Two of a toy drone's four rotors turn anticlockwise seen from above, one over its arm and one under the other arm, and the same propeller must lift upward in both places. Each drive ends in a hexagon 5.85 mm long, 3.6 mm across flats at a 4.2 mm shoulder and 3.46 mm at its end, which takes a 1.4 x 5 mm tapping screw with a 2.7 mm head; it points up in one place and down in the other. At 6,000 rpm the propeller should give about 0.38 N for 4.6 mN m, and it sees up to 6.2 mN m. A fixed cap beside the shaft ends 2.6 mm short of the shoulder, and a skid leg stands 65 mm from the axis. Blades will hit furniture; 200,000 are needed a year.

To lift upward from a drive that points either way, the propeller keeps the same way up and is driven from either end. The hub is 13 mm high, with a hexagon socket 5.75 mm deep in each end and a 1.5 mm web between. The web rests on the drive's end, and the screw passes through it from the free socket, where its head lies sunk.

PP bends in a knock where a stiffer plastic would snap. The diameter is 120 mm, which leaves 5 mm to the skid leg. Seen from above, the blade is widest, 19 mm, at a third of the radius. The blade's angle falls from 22° there to 17° at 45 mm.

The blades are about 0.8 mm thick throughout, so they fill and cool evenly. Driven from above, they still pass 3.7 mm clear of the cap. The mould opens along the axis, with a pin from each end for the sockets.

The part in build123d (millimetres):

```python
"""Propeller anticlockwise."""

import functools
import math
from bisect import bisect
from build123d import *

DRAFT, CORE_DRAFT = 1, 0.7  # degrees: on walls, and on bosses and core pins
SMALL_CLEAR = 1.6
HUB_D = 5.8
HUB_BOSS_D = 6.8
HUB_H = 13
HUB_BOSS_H = 2.3
HUB_WEB, HEX = 1.5, 3.6
PROP_R, BLADE_T, BLADE_EDGE, CAMBER = 60, 0.82, 0.78, 0.05
BLADE_ROWS = [  # radius, then offset and height (from the hub's top) of the leading and of the trailing edge
    (0, 4.3, -2.3, -4.3, -2.3), (4, 5.2, -1.6, -4.3, -3), (10, 5.3, -1.4, -7.6, -5.7), (20, 5.2, -1.5, -14, -9.2),
    (30, 4.9, -1.6, -12.4, -8), (45, 4.3, -1.8, -9.1, -6), (62, 3.6, -2.1, -5.4, -4.1),
]
TIP = [(52.5, 4.7), (58, 3.6), (PROP_R, 1), (58.6, -3.4), (55, -6.9), (51.5, -8.7)]  # outline of the rounded tip


def slope(degrees):
    return math.tan(math.radians(degrees))


def read(rows, at):
    """The row at any place, on curves that pass through the given rows and never overshoot them."""
    at = min(max(at, rows[0][0]), rows[-1][0])
    rates = [[(v - u) / (b[0] - a[0]) for u, v in zip(a, b)] for a, b in zip(rows, rows[1:])]
    ways = [rates[0], *([2 * p * q / (p + q) if p * q > 0 else 0 for p, q in zip(a, b)] for a, b in zip(rates, rates[1:])), rates[-1]]
    k = min(bisect([row[0] for row in rows], at), len(rows) - 1) - 1
    step = rows[k + 1][0] - rows[k][0]
    t = (at - rows[k][0]) / step
    return [(1 + 2 * t) * (1 - t) ** 2 * a + t * (1 - t) ** 2 * step * p + t * t * (3 - 2 * t) * b + t * t * (t - 1) * step * q
            for a, b, p, q in zip(rows[k], rows[k + 1], ways[k], ways[k + 1])][1:]


def inset(outline, by):
    """The outline with every side moved inward."""
    sides = list(zip(outline, outline[1:] + outline[:1]))
    turn = math.copysign(1, sum(a[0] * b[1] - b[0] * a[1] for a, b in sides))
    normals = [Vector(a[1] - b[1], b[0] - a[0]).normalized() * turn for a, b in sides]
    moves = [(m + n) * (by / (1 + m.dot(n))) for m, n in zip(normals[-1:] + normals, normals)]
    return [(x + move.X, y + move.Y) for (x, y), move in zip(outline, moves)]


def tiers(*levels):
    """A faceted solid through (height, outline) levels."""
    return Solid.make_loft([Wire.make_polygon([(x, y, z) for x, y in outline]) for z, outline in levels], ruled=True)


def block(outline, z0, z1, draft=DRAFT):
    """A rib, pad or pocket with this outline at z0, which narrows by its draft toward z1."""
    return tiers((z0, outline), (z1, inset(outline, abs(z1 - z0) * slope(draft))))


def post(x, y, z0, z1, d, draft=CORE_DRAFT):
    """A boss, peg or hole, d across at z0, which narrows by its draft toward z1."""
    base, height = Plane((x, y, z0), z_dir=(0, 0, z1 - z0)), abs(z1 - z0)
    return Solid.make_cone(d / 2, d / 2 - height * slope(draft), height, base) if draft else Solid.make_cylinder(d / 2, height, base)


def blade_line(x, beyond=0):
    """Points of the camber line across the blades at x, each with the thickness there; the blade on +x leads toward +y."""
    lead, lead_z, trail, trail_z = read(BLADE_ROWS, abs(x))
    way, arch = math.copysign(1, x), CAMBER * (lead - trail) * min(abs(x) / 14, 1)
    shares = [-beyond, 0.25, 0.5, 0.75, 1 + beyond]
    points = [(Vector(x, way * (lead + (trail - lead) * s), HUB_H + lead_z + (trail_z - lead_z) * s + 4 * arch * s * (1 - s)), BLADE_EDGE + (BLADE_T - BLADE_EDGE) * 4 * s * (1 - s)) for s in shares]
    return points[::int(way)]


def blade_stations():
    return [BLADE_ROWS[-1][0] * k / 20 for k in range(-20, 21)]


def blade_section(x):
    faces = [[point + Vector(0, 0, way * t / 2) for point, t in blade_line(x)] for way in (1, -1)]
    return Wire([*(Edge.make_spline(points) for points in faces), *(Edge.make_line(faces[0][k], faces[1][k]) for k in (0, -1))])


def hexagon(across_flats):
    return [(across_flats / math.sqrt(3) * math.cos(k * math.pi / 3), across_flats / math.sqrt(3) * math.sin(k * math.pi / 3)) for k in range(6)]


def hub_sockets():
    """A hexagon socket in each end, so that one moulding serves above and below."""
    return [block(hexagon(HEX), (HUB_H + way * HUB_WEB) / 2, (HUB_H + way * HUB_H) / 2, -0.6) for way in (1, -1)]


@functools.cache
def make_propeller_anticlockwise():
    with BuildPart() as propeller:
        add(Solid.make_loft([blade_section(x) for x in blade_stations()]))
        with BuildSketch() as tip:
            with BuildLine():
                Spline(*TIP)
                Polyline(TIP[-1], (TIP[-1][0], -12), (PROP_R + 5, -12), (PROP_R + 5, 8), (TIP[0][0], 8), TIP[0])
            make_face()
            add(tip.sketch_local.rotate(Axis.Z, 180))
        extrude(amount=HUB_H + 1, mode=Mode.SUBTRACT)
        root = HUB_H - HUB_BOSS_H
        add([post(0, 0, root, 0, HUB_D + 0.1, 0.6), post(0, 0, root, HUB_H, HUB_BOSS_D, DRAFT)])
        add([*hub_sockets(), post(0, 0, 0, HUB_H, SMALL_CLEAR, 0)], mode=Mode.SUBTRACT)
    return propeller.part


result = make_propeller_anticlockwise()
```
